Wafers are cleaned in six open tanks per bench, 72 a year, and this part is the upright wall of one. With z from the top of the tank's floor plate, it stands on that plate, holds a seat plate inside at z 23–33 and hangs by a collar round its outside at z 180–190; on three of the tanks a chute 130 mm wide joins the rear below z 180. A cassette 244 mm wide and 251 mm long over its pins goes in from above, with its wafers ending at z 242, and at least 10 mm of liquid must cover them when the flow stops. Liquid rises at 12 L/min, or 22 in a rinse, and must leave evenly on all sides into a gutter; it is ammonia, peroxide, hydrochloric or dilute hydrofluoric acid at up to 70 °C, and no corner may trap it.

PVDF withstands all these liquids at 70 °C. At 72 a year a mould would not pay, so one 10 mm strip is bent hot into a ring and closed by a single weld in the middle of the front. Four plates would need four welds, each in a corner. The bends have an inside radius of 20 mm, which leaves no dead corners.

Inside it measures 260 × 280 mm, which leaves 8 mm beside the cassette and 14.5 mm beyond its pins. The rim is at z 270. Six 90° notches in each side, 12 mm deep, have their lowest point at z 258, so 16 mm of liquid stays over the wafers when the flow stops, if none runs back through the inlet below. The 24 notches pass 24 × 1.38 × 0.012^2.5 = 0.00052 m³/s = 31 L/min, more than the 22 of a rinse.

Over a plain rim, 1.05 m long, the 12 L/min of a bath would make a film only (0.0002 / (1.7 × 1.05))^(2/3) = 0.0023 m deep. With the rim 1 mm out of level, the low side would shed (2.8 / 1.8)^1.5 = 1.9 times as much as the high one, so the liquid would not leave evenly. The notches run (0.0002 / (24 × 1.38))^(2/5) = 0.0082 m deep, so that 1 mm out of level still makes (8.7 / 7.7)^2.5 = 1.4 times. Before its pipes are joined, the tank is therefore also shimmed under its collar until the rim is level within 0.5 mm, which leaves (8.45 / 7.95)^2.5 = 1.2 times.

A rinse's inlet valve shuts when the flow stops, but in the three baths the liquid can run back through the idle pump into the gutter, until both stand level. From z 266 in the tank (72 500 mm²) and z 205 in the gutter (38 800 mm²), its lowest working level, that is at z (72.5 × 266 + 38.8 × 205) / 111.3 = 245. It leaves 3 mm over the wafers where 10 are needed, so the designer of the baths' pipes is asked for a non-return valve in each, in place of the 40 mm nipple of 20 mm pipe between the heater and the filter. It must be closed by a spring and tight at 0.2 kPa. When the flow stops, the top 8 mm in the tank still runs off through the notches and lifts the gutter by 8 × 72.5 / 38.8 = 15 mm, from its full level of z 220 to z 235, so the liquid in the tank then stands only 258 − 235 = 23 mm above it. With it the 16 mm stays over the wafers.

At the foot the liquid presses with 2.6 kPa. A strip held at both corners sees 0.0026 × 280² / 12 × 6 / 10² = 1 MPa.

The part in build123d (millimetres):

```python
"""Tank wall. Bent hot from one strip, so that it has one seam and no dead corners.

Here z counts from the floor of the room: the top of the tank's floor plate is at z 570.
"""

from build123d import *

RIGHT = Vector(1, 0, 0)
BACK = Vector(0, 1, 0)
LEFT = -RIGHT
FRONT = -BACK
SIDES = (-1, 1)
CUT = Mode.SUBTRACT


def extent(span):
    return span[1] - span[0]


def row(count, pitch, middle=0):
    return [middle + pitch * (k - (count - 1) / 2) for k in range(count)]


def grid(xs, ys, zs):
    xs, ys, zs = (values if isinstance(values, (list, tuple)) else [values] for values in (xs, ys, zs))
    return [(x, y, z) for x in xs for y in ys for z in zs]


def hoop(width, length):
    """The middle line of a closed frame, with its seam in the middle of the front."""
    x, y = width / 2, length / 2
    return [(0, -y), (x, -y), (x, y), (-x, y), (-x, -y), (0, -y)]


PLATE = 10
TANK, TANK_Z, BEND = (260, 280), (570, 840), 25  # the tank's inside, and the bends' radius on the strip's middle line
TANK_X_OUT = TANK[0] / 2 + PLATE
TANK_Y_OUT = TANK[1] / 2 + PLATE

NOTCH, NOTCH_PITCH = 12, 38  # the notches' depth, and a pitch that keeps them off the bends


def notches(places, way, depth):
    """Notches of 90 degrees in a rim, cut by a square bar that lies on its edge across the wall."""
    side = depth * 2**0.5
    with Locations(*[Plane(place, x_dir=(0, 0, 1), z_dir=way).location for place in places]):
        Box(side, side, 3 * PLATE, rotation=(0, 0, 45), mode=CUT)


def bent_strip(corners, t, z, bend, mode=Mode.ADD):
    xs, ys = zip(*corners)
    closed = corners[0] == corners[-1]
    width, length = extent((min(xs), max(xs))), extent((min(ys), max(ys))) * (1 if closed else 2)
    with BuildSketch(Plane.XY.offset(z[0])) as band:
        with Locations((0, max(ys) - length / 2)):
            RectangleRounded(width + t, length + t, bend + t / 2)
            RectangleRounded(width - t, length - t, bend - t / 2, mode=CUT)
            if not closed:
                Rectangle(2 * width, length, align=(Align.CENTER, Align.MAX), mode=CUT)
    extrude(band.sketch, amount=extent(z), mode=mode)


with BuildPart() as p:
    bent_strip(hoop(TANK[0] + PLATE, TANK[1] + PLATE), PLATE, TANK_Z, BEND)
    for side in SIDES:
        notches(grid(side * TANK_X_OUT, row(6, NOTCH_PITCH), TANK_Z[1]), LEFT * side, NOTCH)
        notches(grid(row(6, NOTCH_PITCH), side * TANK_Y_OUT, TANK_Z[1]), FRONT * side, NOTCH)

result = p.part
```
